Two joints of a palletizing arm each have a motor that drives a reducer through this pinion, so 600 are needed a year. In mm from the motor's mounting face, the shaft is 22 across and ends at 38, with a 6 × 6 × 20 key to DIN 6885 and an M6 thread in its tip; the pinion turns three wheels of 54 teeth, module 1, whose axes lie 36 from the shaft's and whose teeth span 61 to 69, at a ratio of 3. It runs in grease, passes up to 20 Nm both ways, has a bore of 110 to itself from 6, where the motor's spigot ends, as far as 58, and must end before 72, where only 24 across stays free for a screw head.

A ratio of 3 against 54 teeth makes 18 teeth, and a pitch diameter of 18 mm. That is smaller than the 22 mm shaft, so the teeth cannot sit round it. They stand ahead of it on a neck, in one piece with a 36 mm hub.

Each mesh carries 20 Nm/9 mm/3 = 740 N and reverses often, so the teeth are hobbed in 16MnCr5, case-hardened and ground. The neck is 15 mm across, just under the 15.5 mm root, and 18 mm long, which gives a 40 mm hob room to run out before the hub. With its 6.6 mm bore it sees about 31 MPa in torsion.

The teeth run from 60 to 71 mm, so they cover the wheels with 1 and 2 mm to spare. A long M6 screw through the middle pulls the gear against the shaft's end, and the key takes the torque. The web behind the shaft's end lets no broach through, so the keyway is slotted, and ends in a 4 mm relief for the tool.

CAD program (build123d, mm):

```python
"""Large input gear."""

from collections import namedtuple
from functools import cache
from math import atan2, cos, degrees, pi, radians, sin, sqrt, tan
from build123d import *

CLEARANCE = {3: 3.4, 4: 4.5, 5: 5.5, 6: 6.6, 8: 9, 10: 11}
Servo = namedtuple("Servo", "frame corner flange spigot spigot_h circle screw shaft shaft_l tip_screw key key_l stator brake cap cord")
J1_SERVO = Servo(130, 82, 25, 110, 6, 145, 8, 22, 38, 6, 6, 20, 118, 158, 205, 2)
Reducer = namedtuple("Reducer", "face seat flange end out outside pilot carrier case_circle case_screw out_circle out_screw out_count "
                                "module gear_at discs_at disc_w pin_circle pin throw disc_hole bearing bearing_w")
LARGE = Reducer(58, 70, 88, 124, 132, 189, 160, 130, 174, 8, 104, 10, 12, 1, 61, 84, 10, 140, 6, 1.3, 28, 148, 11)
PINION_TEETH = 18
SPUR_W, BACKLASH = 8, 0.06


def polar(radius, angle):
    return radius * cos(radians(angle)), radius * sin(radians(angle))


def corners_of(width, height, centre=(0, 0)):
    return [(centre[0] + i * width / 2, centre[1] + j * height / 2) for i, j in ((-1, -1), (1, -1), (1, 1), (-1, 1))]


def outline(corners):
    """A face through corners (u, v), or (u, v, radius) where a corner is rounded."""
    points, runs = [Vector(*c[:2]) for c in corners], []
    for k, here in enumerate(points):
        a, b = (points[k - 1] - here).normalized(), (points[(k + 1) % len(points)] - here).normalized()
        radius, half = corners[k][2] if len(corners[k]) > 2 else 0, radians(a.get_angle(b)) / 2
        reach = radius / tan(half)
        runs.append((here + a * reach, here + (a + b).normalized() * (radius / sin(half) - radius), here + b * reach))
    edges = []
    for run, following in zip(runs, runs[1:] + runs[:1]):
        if (run[0] - run[2]).length > 1e-6:
            edges.append(Edge.make_three_point_arc(*run))
        edges.append(Edge.make_line(run[2], following[0]))
    face = Face(Wire(edges))
    return face if face.normal_at().Z > 0 else Face(Wire([e.reversed() for e in edges[::-1]]))


def prism(plane, corners, length, taper=0, mode=Mode.ADD):
    return extrude(plane * outline(corners), length, taper=taper, mode=mode)


def turned(profile, plane=Plane.XY, mode=Mode.ADD):
    """Revolves corners (radius, height) about the plane's normal."""
    return revolve(plane * (Plane.XZ * outline(profile)), Axis(plane.origin, plane.z_dir), mode=mode)


def spur_gear(teeth, module, start=0):
    """Involute teeth of 20 degrees, the first one centred on the angle start."""
    pitch = module * teeth / 2
    base, tip, root = pitch * cos(radians(20)), pitch + module, pitch - 1.25 * module

    def half(radius):
        roll = sqrt(max(radius**2 / base**2 - 1, 0))
        return degrees((pi * module / 2 - BACKLASH) / (2 * pitch) + tan(radians(20)) - radians(20) - roll + atan2(roll, 1))

    foot, edges = max(base, root), []
    radii = [foot + (tip - foot) * k / 4 for k in range(5)]
    for k in range(teeth):
        mid, step = start + 360 * k / teeth, 360 / teeth
        for side in (-1, 1):
            edges.append(Edge.make_spline([Vector(polar(r, mid + side * half(r))) for r in radii]))
            if foot > root:
                edges.append(Edge.make_line(polar(root, mid + side * half(foot)), polar(foot, mid + side * half(foot))))
        edges.append(Edge.make_three_point_arc(polar(tip, mid - half(tip)), polar(tip, mid), polar(tip, mid + half(tip))))
        edges.append(Edge.make_three_point_arc(polar(root, mid + half(foot)), polar(root, mid + step / 2), polar(root, mid + step - half(foot))))
    return Face(Wire.combine(edges)[0])


Pinion = namedtuple("Pinion", "servo reducer hub start neck keyway screw_l")
LARGE_PINION = Pinion(J1_SERVO, LARGE, 36, 11, 15, 13.8, 45)
PINION_WEB, KEY_RELIEF = 4, 4


def pinion_teeth(p):
    return p.reducer.gear_at - 1, p.reducer.gear_at + SPUR_W + 2


def pinion_profiles(p):
    """Outside and inside of the blank, each from the hub's end to the gear's."""
    (first, last), hub, bore, floor = pinion_teeth(p), p.hub / 2, p.servo.shaft / 2, p.servo.shaft_l
    tip, hole, relief = p.reducer.module * (PINION_TEETH / 2 + 1), CLEARANCE[p.servo.tip_screw] / 2, p.keyway + 0.4
    return ([(hub - 0.5, p.start), (hub, p.start + 0.5), (hub, floor + PINION_WEB - 1), (hub - 1, floor + PINION_WEB), (p.neck / 2, floor + PINION_WEB),
             (p.neck / 2, first), (tip, first), (tip, last - 0.5), (tip - 0.5, last)],
            [(bore + 0.5, p.start), (bore, p.start + 0.5), (bore, floor - KEY_RELIEF), (relief, floor - KEY_RELIEF), (relief, floor), (hole, floor), (hole, last)])


def input_gear(p):
    (outside, inside), (first, last) = pinion_profiles(p), pinion_teeth(p)
    with BuildPart() as gear:
        turned(outside + inside[::-1])
        with BuildSketch(Plane.XY.offset(first)):
            Circle(p.hub / 2)
            add(spur_gear(PINION_TEETH, p.reducer.module), mode=Mode.SUBTRACT)
        extrude(amount=last - first, mode=Mode.SUBTRACT)
        prism(Plane.XY.offset(p.start), corners_of(p.keyway, p.servo.key, (p.keyway / 2, 0)), p.servo.shaft_l - p.start - 1, mode=Mode.SUBTRACT)
    return gear.part


@cache
def make_large_input_gear():
    return input_gear(LARGE_PINION)


result = make_large_input_gear()
```
